Pump water at up to 1.1 bar arrives through a vertical PP pipe, 25 mm outside and 18 mm inside, and has to be shared between two downward jet nozzles and a small cooling line. Heights are from the pipe's upper end. The nozzles stand 38 mm either side of the pipe, with M18 x 1.5 threads 9 mm long above collars that seat at -12 mm, each on an 18 x 1.5 O-ring. A deck's underside is at +29 mm. In line with the nozzles, 19 mm from the pipe, the deck has a rubber grommet with a 9 mm bore, its top at +34 mm, through which the cooling line must pass to a 5 mm bore hose. Flow is 60 L/min. We build 5,000 a year.

One straight gallery joins everything, moulded in PP so that the pipe can be socket-welded into it, 12 mm deep. The socket is 24.3 mm wide at its mouth and 24.0 mm at its bottom, 0.7 to 1.0 mm narrower than the 25 mm pipe, so that the heated pipe presses the melt together as it goes in. In a socket of 25 mm or more nothing would press the melt against the pipe, and the joint could leak or let go. The gallery's bore tapers from 18.4 to 16.4 mm, because one long core has to slide out of one end. That end has an M24 outside thread for a cap, which also gives access for cleaning.

The water enters between the nozzles and divides. Half of 60 L/min through the narrow end runs at 2.4 m/s, slow beside the jets, so little head is lost.

Each nozzle socket has a 1.2 mm deep seat at its mouth. It squeezes the 1.5 mm O-ring by 20% when the collar closes.

The cooling branch is a 9 mm post that fits the grommet and ends in a barb above the deck. The grommet thereby steadies the whole hanging group, which otherwise stands on the pipe alone. The gallery's largest diameter, 30 mm beside the cap's thread, clears the deck by 3 mm.

CAD program (FreeCAD, mm):

```python
"""Manifold. The origin is on the gallery's axis, over the pipe's middle and 11 mm above the pipe's upper end."""

import FreeCAD as App
import Part
from FreeCAD import Vector

SOCKET_H = 12
PIPE_D = 25
PIPE_BORE = 18
JET_PITCH = 38
BRANCH_Y = 19
BRANCH_H = 25
JOINT_D = 18
JOINT_L = 9
JOINT_OD = 25
RING_SEAT = (1.8, 1.2)
MANIFOLD_H = 23
MANIFOLD_NOSE = 18
CAP_THREAD = 24
SMALL_BARB, SMALL_BORE, HOSE_D = (5, 6, 11), 3, 9
BARB_L = SMALL_BARB[2]


def turned(points):
    """A round body from its outline (radius, z), closed along the axis."""
    outline = [(0, points[0][1]), *points, (0, points[-1][1]), (0, points[0][1])]
    profile = Part.Face(Part.makePolygon([Vector(x, 0, z) for x, z in outline]))
    return profile.revolve(Vector(0, 0, 0), Vector(0, 0, 1), 360)


def barb(z, way=1, size=SMALL_BARB):
    """Outline of a hose barb with two crests, from its root at z to its tip."""
    hose, crest, length = size
    root = 1.03 * hose
    return [(d / 2, z + way * f * length) for d, f in ((root, 0), (root, 0.25), (crest, 0.37), (root, 0.6), (crest, 0.72), (hose, 1))]


def spigot(z, way, d=JOINT_D, length=JOINT_L):
    """Outline of a male thread, from its shoulder at z."""
    return [(d / 2, z), (d / 2, z + way * (length - 0.7)), (d / 2 - 0.7, z + way * length)]


def socket(z, way, d=JOINT_D, length=JOINT_L, seat=RING_SEAT):
    """Outline of a female thread, from its mouth at z, where the O-ring lies."""
    wide, deep = seat
    return [(d / 2 + wide, z), (d / 2 + wide, z + way * deep), (d / 2, z + way * deep), (d / 2, z + way * (length + 1))]


MANIFOLD_END = JET_PITCH + MANIFOLD_NOSE
GALLERY = [(9.2, MANIFOLD_END + JOINT_L), (8.2, -JET_PITCH - 5), (4, -JET_PITCH - 9)]
JET_SOCKET = [*socket(-MANIFOLD_H, 1), (8.1, JOINT_L + 1 - MANIFOLD_H), (7.9, 0)]
PIPE_SOCKET = [(PIPE_D / 2 - 0.35, -MANIFOLD_H), (PIPE_D / 2 - 0.5, SOCKET_H - MANIFOLD_H), (PIPE_BORE / 2, SOCKET_H - MANIFOLD_H), (8.1, 0)]
BRANCH_BORE = [(SMALL_BORE / 2, BRANCH_H + BARB_L), (SMALL_BORE / 2 - 0.3, 6)]
FORWARD = (Vector(0, 0, 0), Vector(1, 0, 0), 90)

r = JOINT_OD / 2
jets = [Vector(0, -JET_PITCH, 0), Vector(0, JET_PITCH, 0)]
branch = Vector(0, -BRANCH_Y, 0)

manifold = turned([*spigot(MANIFOLD_END, 1, CAP_THREAD)[::-1], (r + 2.5, MANIFOLD_END), (r + 2.5, MANIFOLD_END - 2), (r - 0.5, MANIFOLD_END - 3.5), (r - 0.8, -JET_PITCH - 7), (5, -JET_PITCH - 12), (1, -JET_PITCH - r)]).rotated(*FORWARD)
for jet in jets:
    manifold = manifold.fuse(turned([(r, -MANIFOLD_H), (r - 1.2, 0)]).translated(jet))
manifold = manifold.fuse(turned([(r + 3, -MANIFOLD_H), (r + 3, SOCKET_H + 1 - MANIFOLD_H), (r - 1, SOCKET_H + 6 - MANIFOLD_H), (r - 1.2, 0)]))
# the cooling branch slides in a grommet of the deck, which steadies the jets
manifold = manifold.fuse(turned([(HOSE_D / 2, 0), (HOSE_D / 2, BRANCH_H), *barb(BRANCH_H)]).translated(branch))
manifold = manifold.removeSplitter()

manifold = manifold.cut(turned(BRANCH_BORE).translated(branch))
manifold = manifold.cut(turned(GALLERY).rotated(*FORWARD))
for jet in jets:
    manifold = manifold.cut(turned(JET_SOCKET).translated(jet))
manifold = manifold.cut(turned(PIPE_SOCKET))  # socket-welded on the pipe; narrower than the pipe, to press the melt

result = manifold.removeSplitter()
Part.show(result)
```
